This is the base of a welded pedestal that carries a robot arm. It spreads the load of four posts into eight bolts. All positions are from the robot's vertical axis, x forward.

The posts are 80 mm square steel tubes, welded on top, with their centres at (−296, ±200) and (190, ±198). M16 bolts go down at x = −200, −110, 20 and 110, y = ±115, through the skid's deck into a tapped pad. Cables rise through a 70 mm way at (−50, 0). Cladding sheets stand outside the posts. The side sheets' inner faces are at y = ±240. From x = 192 forward the front sheet's returns lie inside them, with their inner faces at y = ±238.

In an emergency stop the arm tips the pedestal with up to 8,000 N m, in any direction. The place is indoors and dry. We build 150 pedestals a year.

Tipped sideways, with the posts 400 mm apart, 8,000 N m lifts one side with 20 kN. The bolts sit 85 mm further in, and the plate must bridge that. Through the row of four bolt holes, 494 mm of its width is left. At 20 mm thick that section sees 20,000 × 85 / 32,900 ≈ 52 MPa. Tipped lengthways it sees 16,500 × 96 / 29,300 ≈ 54 MPa. Tipped over a corner, one post lifts with up to 13 kN, 128 mm from the nearest bolt. Across that corner, through the bolt's hole, 351 mm of plate is left, and it sees 13,000 × 128 / 23,400 ≈ 71 MPa. All three are well within S235.

A flat plate cut by laser is all it takes: 566 × 476 mm, with 10 mm corners. It ends flush with the posts at front and rear, and 2 mm inside the side sheets; the front sheet's returns lie against its edge. The rear posts overhang it by 2 mm, which the weld can bridge. On the sides where sheets lie, the posts' ends are bevelled and the weld is ground flush. The bolt holes are 18 mm, to take up the scatter between two weldments. After welding it is powder-coated, but the faces that the bolts clamp stay bare, so that the preload doesn't settle.

CAD program (build123d, mm):

```python
"""Pedestal sole."""

from build123d import *

def grid(xs, ys):
    return [(x, y) for x in xs for y in ys]


def both(size, middle=0):
    return middle - size, middle + size


PITCH = {3: 0.5, 4: 0.7, 5: 0.8, 6: 1, 8: 1.25, 10: 1.5, 12: 1.75, 16: 2, 18: 1}
DOWN = (Align.CENTER, Align.CENTER, Align.MAX)
PLATE_T, FLOOR_WAY = 20, (-50, 0, 70)
SOLE_AT = grid((-200, -110, 20, 110), both(115))
SHEET_T = 2
CASE_HALF = 242
JOINT_X = -296
POST = (80, 8)
FRAME_X, FRAME_HALF = (JOINT_X - POST[0] / 2, 230), CASE_HALF - 2 * SHEET_T


def panel(xs, ys, radius=0, mode=Mode.ADD):
    """Adds a rectangle between limits to the sketch being built."""
    size = abs(xs[1] - xs[0]), abs(ys[1] - ys[0])
    with Locations((sum(xs) / 2, sum(ys) / 2)):
        RectangleRounded(*size, radius, mode=mode) if radius else Rectangle(*size, mode=mode)


def tap_drill(d):
    return round((d - PITCH[d]) * 20) / 20


def drilled_depth(holes):
    return holes.depth + 3 * PITCH[holes.d] if holes.kind == "tapped" and not holes.through else holes.depth


def drill(*patterns):
    for holes in patterns:
        with Locations(holes.face), Locations(*holes.points):
            Cylinder(holes.d / 2, holes.depth, align=DOWN, mode=Mode.SUBTRACT)
            if drilled_depth(holes) > holes.depth:
                Cylinder(tap_drill(holes.d) / 2, drilled_depth(holes), align=DOWN, mode=Mode.SUBTRACT)
            if holes.kind == "pointed":
                with Locations((0, 0, -holes.depth)):
                    Cone(0, holes.d / 2, 0.3 * holes.d, align=DOWN, mode=Mode.SUBTRACT)
            if holes.counterbore:
                Cylinder(holes.counterbore[0] / 2, holes.counterbore[1], align=DOWN, mode=Mode.SUBTRACT)
            if holes.countersink:
                Cone(0, holes.countersink / 2, holes.countersink / 2, align=DOWN, mode=Mode.SUBTRACT)


def pierce(points, d):
    with Locations(*points):
        Circle(d / 2, mode=Mode.SUBTRACT)


def plate(blank, thickness, *patterns):
    with BuildPart() as piece:
        extrude(blank, thickness)
        drill(*patterns)
    return piece.part


def pedestal_sole_blank():
    with BuildSketch() as blank:
        panel(FRAME_X, both(FRAME_HALF), 10)
        pierce([FLOOR_WAY[:2]], FLOOR_WAY[2])
        pierce(SOLE_AT, PLATE_T - 2)
    return blank.sketch


result = plate(pedestal_sole_blank(), PLATE_T)
```
